Everything on a cleaning robot's brush head hangs from one cross member. Sideways positions are from its middle, heights from its centreline.
- An end plate closes each end, 1,194 mm apart. Each is held by two M5 screws, 10 mm above and below centre, that enter 15 mm.
- Rear face: two mounting pieces, each on four M5 screws at 112.5 and 150.5 mm to the side, 10 mm above and below centre. Two handles, M5 at 212 and 332 mm, 10 mm below.
- Top: a hood, M5 at 0, 293 and 586 mm to either side.
- Underside: a wiper carrier, M5 at 0, 290 and 540 mm to either side.
- A sensor cable crosses from rear to front at centre height, 70 mm to the left, in 8 mm push-in bushes.
- The head weighs about 8 kg and is carried at the two mounting pieces.
- Wet, outdoors; 200 a year. Positions should stay adjustable sideways.

Twenty-two screws on three faces, all to stay adjustable, call for slots rather than drilled and tapped holes. A stock 20 × 40 mm aluminium profile with 6 mm slots has them where they are needed: two rows 20 mm apart on the front and rear, and one on the top and bottom. At 200 a year a standard bar, sawn to 1,194 mm, costs no tooling.

The 40 mm side stands upright. The head's weight bends the beam in that direction, with some 465 mm overhanging each mounting piece, and the profile is several times stiffer that way than lying flat.

Its two round cores lie 10 mm above and below centre, right where the end plates want their screws, so I only tap them M5, 18 mm deep. The cable gets one 8 mm cross hole. At centre height it passes between the two rows of slots and cuts neither.

The part in build123d (millimetres):

```python
"""Beam, drawn along z from its middle: +z is left, +y up and +x to the rear."""

from build123d import *

LEFT, RIGHT = SIDES = (-1, 1)
CUT = Mode.SUBTRACT
EDGE = 0.5  # radius of the profile's outer corners


def grid(xs, ys):
    return [(x, y) for x in xs for y in ys]


def both(size, centre=0):
    return centre - size, centre + size


HEAD_Y = 597
BEAM_U, BEAM_W, SLOT_W = 10, 20, 10  # half sizes of the 20 x 40 slot 6 profile
SLOT_MOUTH, SLOT_LIP, SLOT_ROOM, SLOT_DEPTH, BEAM_PORT = 6.2, 1.8, 11, 6, 4.2
BEAM_VOID = [(-8.2, -2.8), (-6, -2.8), (-2.6, -6), (2.6, -6), (6, -2.8), (8.2, -2.8), (8.2, 2.8), (6, 2.8), (2.6, 6), (-2.6, 6), (-6, 2.8), (-8.2, 2.8)]
BEAM_TAP = 18
LEAD_HOLE = 8
SENSOR_LEAD_Y = -70


def outline(points, plane=Plane.XY):
    """A sketch through (x, y) or (x, y, corner radius)."""
    with BuildSketch(plane) as sketch:
        turn = sum(a[0] * b[1] - a[1] * b[0] for a, b in zip(points, points[1:] + points[:1]))
        Polygon(*[p[:2] for p in (points if turn > 0 else points[::-1])], align=None)
        for p in points:
            if len(p) == 3:
                fillet(sketch.vertices().sort_by_distance((p[0], p[1], 0))[0], p[2])
    return sketch.sketch


def prism(points, start, end, plane=Plane.XY, mode=Mode.ADD):
    extrude(outline(points, plane.offset(start)), end - start, dir=plane.z_dir, mode=mode)


def rounds(d, start, end, at=((0, 0),), plane=Plane.XY, mode=Mode.ADD):
    with BuildSketch(plane.offset(start)) as sketch, Locations(*at):
        Circle(d / 2)
    extrude(sketch.sketch, end - start, mode=mode)


def holes(d, start, end, at=((0, 0),), plane=Plane.XY):
    rounds(d, start, end, at, plane, CUT)


def beam_outline():
    """The outside of the 20 x 40 profile, with its six slots."""
    half = [(SLOT_MOUTH / 2, 0), (SLOT_MOUTH / 2, SLOT_LIP), (SLOT_ROOM / 2, SLOT_LIP), (SLOT_ROOM / 2, 3.3), (2.8, SLOT_DEPTH)]
    slot = [(-across, deep) for across, deep in half] + half[::-1]
    side = [(BEAM_U - deep, w + across) for w in both(SLOT_W) for across, deep in slot]
    points = [(BEAM_U, -BEAM_W, EDGE)] + side + [(BEAM_U, BEAM_W, EDGE)] + [(-across, BEAM_W - deep) for across, deep in slot]
    return points + [(-u, -w, *r) for u, w, *r in points]


with BuildPart() as beam:
    prism(beam_outline(), *both(HEAD_Y))
    prism(BEAM_VOID, *both(HEAD_Y), mode=CUT)
    ports = grid((0,), both(SLOT_W))
    holes(BEAM_PORT, *both(HEAD_Y), ports)
    for side in SIDES:
        holes(5, side * HEAD_Y, side * (HEAD_Y - BEAM_TAP), ports)
    holes(LEAD_HOLE, *both(BEAM_U), [(0, -SENSOR_LEAD_Y)], Plane.YZ)

result = beam.part
```
